We need an insulating sheet to go between the coil ends and the steel yoke at each end of a transformer core's window, 2,000 a year. The window is 90 mm wide and 127 mm deep, the yoke presses the coils endwise with 1 mm left for the sheet, and the two coils stand 13 mm apart, centred on the window, their edges rounded in over the last 6 mm so that the gap opens to 17 mm at the coil ends. It works at up to 190 °C in a unit tested with a 10 kV impulse, has to stay centred while it is being covered up, and should lengthen the surface path from one coil to the other.

With 1 mm of room, 190 °C and steady pressure, the choice is 1 mm aramid paper, which keeps its strength at that heat. It is cut on a steel-rule die, cheap tooling that suits 2,000 a year.

The sheet is 88 mm wide, so it drops into the 90 mm window with 1 mm a side and can't slide off centre, and 127 mm long to cover the full depth of the yoke.

A ridge is folded hot along the middle, about 10 mm wide at its foot and 13 mm high over the yoke. It stands in the 13 mm gap between the coils with nearly 3 mm free on each side. Anything creeping over the surface from coil to coil must also climb the ridge and come down again, roughly twice the straight distance. Because the ridge is folded from the same sheet, there is no joint in the insulation.

The part in build123d (millimetres):

```python
"""Window insulator."""

from build123d import *

STACK = 127
INSULATOR_T, INSULATOR_W, RIDGE_W, RIDGE_H = 1, 88, 10, 16


def bent(middle_line, thickness, radius=None):
    """The section of a bent sheet."""
    with BuildSketch(mode=Mode.PRIVATE) as section:
        with BuildLine():
            FilletPolyline(*middle_line, radius=(radius or thickness) + thickness / 2)
        trace(line_width=thickness)
    return section.sketch


z = INSULATOR_T / 2
with BuildPart() as insulator:
    with BuildSketch(Plane.XZ):
        add(bent([(-INSULATOR_W / 2, z), (-RIDGE_W / 2, z), (0, RIDGE_H), (RIDGE_W / 2, z), (INSULATOR_W / 2, z)], INSULATOR_T))
    extrude(amount=STACK / 2, both=True)

result = insulator.part
```
